- This is the front shell of a service robot's head, the visible frame round a dark visor.
- Datum: the point where the head's turning and nodding axes cross.
- Rear hatch: meets it on a vertical plane 80 mm ahead of the datum. There the head is about 320 wide and reaches from 55 below to 182 above.
- Visor: part of a sphere of radius 420, centred 272 behind and 33 above the datum. Its outline is 280 wide and runs from 42 below to 169 above. It should lie flush.
- Face mask: the black floor behind the visor, 3.2 under the sphere and reaching 3 past the visor's outline all round. Visor and shell are both glued to it, and four screws hold it to the head's frame.
- Neck funnel: fills a round opening in the underside, 188 across, centred 15 ahead of the datum.
- Four microphones: under the crown, 96 ahead, at 8 and 24 each side of the middle. Each needs a free sound path.
- Load: its own weight and a guest's touch. Dry indoor air.
- Needed: 120 a year.

A smooth, painted frame at this number suits vacuum forming. I use ABS, drawn with a 3 mm wall and pulled off the tool toward the face. The sheet must be thicker than that: about 640 cm² of it stretches over 1020 cm² of face and sides, so 3 mm would thin to 1.9 mm on average. I start from 4 mm, which leaves 2.5 mm on average, more on the face and less on the sides, which come out thinner than drawn. The tool shapes the inside, so the first formings must show that the face has 3 mm round the window; if it is thinner or thicker, it won't be flush with the visor, and I change the sheet's thickness to suit. The sides widen by 5 mm over 90 mm toward the seam, about 3°, so the shell releases.

The front lies on the visor's own 420 mm sphere, which makes the two surfaces flush if the face has its 3 mm. A rim of 5 mm radius turns from there into the sides. The window is routed 0.4 mm larger than the visor all round, so the visor drops in without being forced.

The rear edge stops 0.2 mm short of the seam plane. The 188 mm neck circle cuts a notch 29 mm deep into the underside. Four 3 mm holes in the crown, one over each microphone, let sound in and hardly show.

The model, in FreeCAD:

```python
"""Head shell.

Sizes are in the robot's frame: x across, y backward, z up from the floor; the datum is at (0, 0, 1272).
The result lies on the seam plane: x across, y up from the floor, z toward the face; there the datum is at (0, 1272, -80).
"""

import math
import FreeCAD as App
import Part
from FreeCAD import Vector

NECK_Z = 1200  # where both leaning planes cross the pan axis
TILT_Z = 1272
WALL = 3  # body and head are formed ABS, the arms rotomoulded PA6
SEAM_GAP = 0.2  # each shell stops so far short of its seam
UP = Vector(0, 0, 1)
BACK = Vector(0, 1, 0)


def sin(a):
    return math.sin(math.radians(a))


def cos(a):
    return math.cos(math.radians(a))


HEAD_SEAM_Y, FACE_MIDDLE = -80, 1345
HEAD_ROWS = [
    (-170, 1450, (157, 1434), (131, 1270), (74, 1225), 1220),
    (HEAD_SEAM_Y, 1455, (162, 1439), (138, 1265), (77, 1220), 1215),
]
FACE_CENTRE, FACE_R, RIM_R = Vector(0, 272, 1305), 420, 5  # the sphere of visor and rim, and the rim's edge
VISOR_EDGE = [(0, 1441), (70, 1439), (120, 1433), (137, 1418), (140, 1385), (138, 1345), (130, 1303), (110, 1264), (68, 1238), (0, 1230)]
NECK_HOLE = 188
NECK_HOLE_Y = -15
MIC_AT = (0, -96, 1436.5)
MIC_PORTS = (-24, -8, 8, 24)


def eased(points, steps):
    """Points on the closed cubic B-spline of a control polygon; steps: how many to each span."""
    p, out = [points[-1], *points, *points[:2]], []
    for k, count in enumerate(steps):
        for i in range(count):
            t = i / count
            w = ((1 - t) ** 3, 3 * t**3 - 6 * t * t + 4, -3 * t**3 + 3 * t * t + 3 * t + 1, t**3)
            out.append(Vector(*(sum(f * v[c] for f, v in zip(w, p[k : k + 4])) / 6 for c in range(3))))
    return out


def beside(a, b, soft):
    """The control point that holds a crease at a, on the way to b."""
    return a + (b - a) * min(soft / (b - a).Length, 1 / 3)


def creased(points, softness):
    """A control polygon with creases at the numbered points; a softness of 60 rounds a corner right out."""
    out = []
    for k, p in enumerate(points):
        if softness.get(k):
            a, b = beside(p, points[k - 1], softness[k]), beside(p, points[k + 1], softness[k])
            out += [a, p + ((a + b) * 0.5 - p) * (0.5 * (softness[k] / 60) ** 2), b]
        else:
            out.append(p)
    return out


def both_sides(half):
    return half + [Vector(-p.x, p.y, p.z) for p in half[-2:0:-1]]


def inward(rings, depth):
    """The two rings moved into the body along its normals."""
    out = []
    for ring in rings:
        moved = []
        for i, p in enumerate(ring):
            a, b = p - ring[i - 1], ring[(i + 1) % len(ring)] - p
            around = a * (b.Length / a.Length) + b * (a.Length / b.Length)
            normal = around.cross(rings[1][i] - rings[0][i]).normalize()
            moved.append(p - normal * depth)
        out.append(moved)
    return out


def lofted(rings, first, last):
    """The solid through the rings, with its ends flat and square to the two directions."""

    def flat(ring, way):
        level = sum(q.dot(way) for q in ring) / len(ring)
        return [p - way * (p.dot(way) - level) for p in ring]

    wires = []
    for ring in [flat(rings[0], first), *rings[1:-1], flat(rings[-1], last)]:
        curve = Part.BSplineCurve()
        curve.interpolate(Points=ring, PeriodicFlag=True, Parameters=[float(k) for k in range(len(ring) + 1)])
        wires.append(Part.Wire([curve.toShape()]))
    return Part.makeLoft(wires, True, False, False, 8)


def head_rings():
    rings = []
    around = [2, 3, 5, 5, 3, 3, 3, 3, 3, 2]
    for y, crown, top, jaw, cheek, chin in HEAD_ROWS:
        half = [(0, crown), (0.55 * top[0], crown - 3), top, ((top[0] + jaw[0]) / 2 + 4, (top[1] + jaw[1]) / 2), jaw, cheek, (0, chin)]
        cage = both_sides(creased([Vector(x, y, z) for x, z in half], {2: 15, 4: 14}))
        rings.append(eased(cage, around + around[::-1]))
    return rings


def face_body(depth=0):
    """The head's front: from the middle of the face's sphere, round the rim, and on past the seam."""
    centre, r, ribs = FACE_CENTRE, RIM_R - depth, []
    rise = FACE_MIDDLE - centre.z
    middle = Vector(0, -math.sqrt(FACE_R**2 - rise**2), rise).normalize()
    rings = head_rings()
    core = inward(rings, RIM_R)

    def steps(whole):
        return [k * r / 3 + (whole - 4 * r) * (k / 12) ** 3 for k in range(1, 13)]

    for front, seam, skin in zip(core[0], core[1], rings[1]):
        way, out = (front - seam).normalize(), (skin - seam) * (1 / RIM_R)
        k = (seam - centre).dot(way)
        side = math.sqrt(k * k + (FACE_R - RIM_R) ** 2 - (seam - centre).Length ** 2) - k
        rim = seam + way * side
        first = (rim - centre).normalize()
        last = middle + (first - middle * first.dot(middle)).normalize() * 0.1
        span = (last - first).Length * FACE_R
        face = [centre + (first + (last - first) * (s / span)).normalize() * (FACE_R - depth) for s in steps(span)[::-1]]
        turn = [rim + (first * sin(90 - a) + out * sin(a)).normalize() * r for a in (0, 22.5, 45, 67.5, 90)]
        ribs.append(face + turn + [rim + out * r - way * s for s in steps(side + 15)])
    return lofted([list(ring) for ring in zip(*ribs)], middle, BACK)


def visor_outline(grow=0):
    ring = both_sides([Vector(x, y, 0) for x, y in VISOR_EDGE])
    half = [ring[k] + UP.cross(ring[k + 1] - ring[k - 1]).normalize() * grow for k in range(len(VISOR_EDGE))]
    right, left = Part.BSplineCurve(), Part.BSplineCurve()
    for curve, side in ((right, 1), (left, -1)):
        curve.interpolate(
            Points=[Vector(side * p.x, p.y, 0) for p in half],
            InitialTangent=Vector(side, 0, 0),
            FinalTangent=Vector(-side, 0, 0),
        )
    right.join(left)
    return Part.Face(Part.Wire([right.toShape()]))


own = App.Placement(Vector(0, HEAD_SEAM_Y, 0), App.Rotation(Vector(1, 0, 0), 90)).inverse().toMatrix()

shell = face_body().transformed(own)
shell = shell.common(Part.makeBox(700, 1500 - NECK_Z, 500 - SEAM_GAP, Vector(-350, NECK_Z, SEAM_GAP)))
shell = shell.cut(face_body(WALL).transformed(own))
shell = shell.cut(visor_outline(0.4).extrude(Vector(0, 0, 100)))

neck = Part.makeCylinder(NECK_HOLE / 2, TILT_Z - NECK_Z, Vector(0, NECK_HOLE_Y, NECK_Z))
shell = shell.cut(neck.transformed(own))
for x in MIC_PORTS:
    port = Part.makeCylinder(1.5, 15, Vector(x, MIC_AT[1], 1445))
    shell = shell.cut(port.transformed(own))

result = shell
Part.show(result)
```
